- Roof of a quadcopter frame. The battery and an action camera ride on it.
- Origin at the middle of the flight stack below, +y to the nose, mm.
- It rests on eight posts, each with an M3 screw from above: (±18, 105), (±28, 29.5), (±25.5, -33), (±16, -93.5).
- The battery is held by a 20 wide strap round the plate, centred at y = -2. The strap must not creep along it.
- In a full-thrust climb the load presses down with 102 N at the strap.
- The camera mount has five 5 mm holes: (±26.5, 87), (±30.5, 60), (0, 64.5).
- The battery lead, 7 thick, goes down through the plate near y = 53.
- Propellers sweep circles of radius 127 about (±183, 119) and (±165, -143). Stay 20 clear of them.
- Outdoor use, wet at times. This is the highest part of the frame, so mass counts.
- 3,000 a year, made without dies.

The plate works as a short beam. The strap's load sits almost midway between posts 62.5 mm apart, so the bending moment is highest there. I take 1.8 mm 7075-T6 sheet, 40 mm wide under the battery.

Twelve slanted windows save about 5 g. The worst section runs across a pair of them at y = 6.4, where 18.8 mm of metal is left: 1.17 N m gives 115 MPa, well under the 500 or so at which this grade yields.

Spurs 2.5 mm high on both edges bound a 20 mm seat and keep the strap in place. Ears carry the outer camera holes and make the plate 71 mm wide there. It narrows again toward the tail and stays 25 mm clear of the propellers. A window on the middle line passes the battery lead.

Routing cuts all this in one set-up. Inside corners have at least a 1.1 mm radius, for a 2 mm cutter.

The model, in CadQuery:

```python
"""Top plate."""

import math
import cadquery as cq

TOP_T = 1.8
CORNER_R = 1.1  # least inside radius of the plates
M3_CLEAR = 3.2
NOSE_POST, FRONT_POST, REAR_POST, TAIL_POST = (18, 105), (28, 29.5), (25.5, -33), (16, -93.5)
POST_EAR_R = 4
TOP_W, TOP_TAIL_W = 40, 32.5
MOUNT_FRONT, MOUNT_REAR, MOUNT_MIDDLE = (26.5, 87), (30.5, 60), (0, 64.5)  # holes for an action camera's holder
MOUNT_EAR_R, MOUNT_HOLE = 5, 5
STRAP_MIDDLE, STRAP_W, SPUR_H, SPUR_R = -2, 20, 2.5, 0.7  # seat of a 20 mm battery strap, between spurs
TOP_TAIL = [(0, -94, -11.7), (*TAIL_POST, POST_EAR_R), (TAIL_POST[0] + 0.5, -85, POST_EAR_R), (TOP_TAIL_W / 2 + 4, -77, -4),
            (TOP_TAIL_W / 2 + 8, -47, -8), (*REAR_POST, POST_EAR_R), (TOP_W / 2 + 7, -21.5, -7)]
TOP_NOSE = [(TOP_W / 2 + 7, 18, -7), (*FRONT_POST, POST_EAR_R), (TOP_W / 2 + CORNER_R, FRONT_POST[1] + POST_EAR_R + CORNER_R, -CORNER_R),
            (TOP_W / 2 + 4.5, 50.5, -4.5), (*MOUNT_REAR, MOUNT_EAR_R), (29.5, 73.5, -7.5), (*MOUNT_FRONT, MOUNT_EAR_R),
            (*NOSE_POST, POST_EAR_R), (14, 89, -6), (0, 87.5, -16)]
VENT_FIRST, VENT_PITCH, VENT_H, VENT_SLANT = 34.5, 19, 9, 40
WIDE_VENT, NARROW_VENT, VENTS_EACH = (4.5, 15.5), (3.5, 11.5), 3  # from x, to x
LONG_VENT = [(9.5, 56.5), (9.5, 40.5), (16, 35.5), (16, 52.5)]
EAR_VENT = [(5.5, 65.5), (8, 62), (13, 61), (17.5, 68.5), (9, 70)]
LEAD_WINDOW = [(-5, 57.5), (-5, 45.5), (0, 49.5), (5, 45.5), (5, 57.5)]


def polar(length, angle, start=(0, 0)):
    return (start[0] + length * math.cos(math.radians(angle)), start[1] + length * math.sin(math.radians(angle)))


def both(*points):
    """Points of the right half, each followed by its twin on the left."""
    return [(side * x, y) for x, y in points for side in (1, -1)]


MIDDLE_POSTS = both(FRONT_POST, REAR_POST)


def outline(circles):
    """The closed wire along a run of circles (x, y, r) and their tangents, anticlockwise; a negative r is a hollow."""
    headings = []
    for (x0, y0, r0), (x1, y1, r1) in zip(circles, circles[1:] + circles[:1]):
        headings.append(math.degrees(math.atan2(y1 - y0, x1 - x0) + math.asin((r0 - r1) / math.hypot(x1 - x0, y1 - y0))))
    wire = cq.Workplane("XY")
    for k, (x, y, r) in enumerate(circles):
        arrive, leave = headings[k - 1], headings[k]
        turn = (leave - arrive) % 360 - (360 if r < 0 else 0)
        start, middle, end = [polar(r, arrive - 90 + turn * part, (x, y)) for part in (0, 0.5, 1)]
        wire = wire.lineTo(*start) if k else wire.moveTo(*start)
        wire = wire.threePointArc(middle, end)
    return wire.close()


def symmetric(right_half):
    """The outline of a plate from the circles of its right half, tail to nose."""
    return outline(right_half + [(-x, y, r) for x, y, r in reversed(right_half) if x])


def window(corners):
    """A window with rounded corners."""
    return cq.Workplane("XY").polyline(corners).close().extrude(TOP_T).edges("|Z").fillet(CORNER_R)


def vent_pair(corners):
    """A window with rounded corners, and its twin across the middle line."""
    return window(corners).mirror("YZ", union=True)


spur_x, seat_x = TOP_W / 2 + SPUR_H - SPUR_R, TOP_W / 2 + CORNER_R
rear, front = STRAP_MIDDLE - STRAP_W / 2, STRAP_MIDDLE + STRAP_W / 2
strap_seat = [(spur_x, rear - SPUR_H, SPUR_R), (seat_x, rear, -CORNER_R), (seat_x, front, -CORNER_R), (spur_x, front + SPUR_H, SPUR_R)]

plate = symmetric([*TOP_TAIL, *strap_seat, *TOP_NOSE]).extrude(TOP_T)
for row in range(2 * VENTS_EACH):
    inner, outer = WIDE_VENT if row < VENTS_EACH else NARROW_VENT
    top = VENT_FIRST - row * VENT_PITCH
    drop = (outer - inner) * math.tan(math.radians(VENT_SLANT))
    plate = plate.cut(vent_pair([(inner, top), (inner, top - VENT_H), (outer, top - drop - VENT_H), (outer, top - drop)]))
for corners in (LONG_VENT, EAR_VENT):
    plate = plate.cut(vent_pair(corners))
plate = plate.cut(window(LEAD_WINDOW))

result = (
    plate.faces(">Z").workplane(origin=(0, 0, 0))
    .pushPoints([*MIDDLE_POSTS, *both(NOSE_POST, TAIL_POST)]).hole(M3_CLEAR)
    .pushPoints([*both(MOUNT_FRONT, MOUNT_REAR), MOUNT_MIDDLE]).hole(MOUNT_HOLE)
)
```
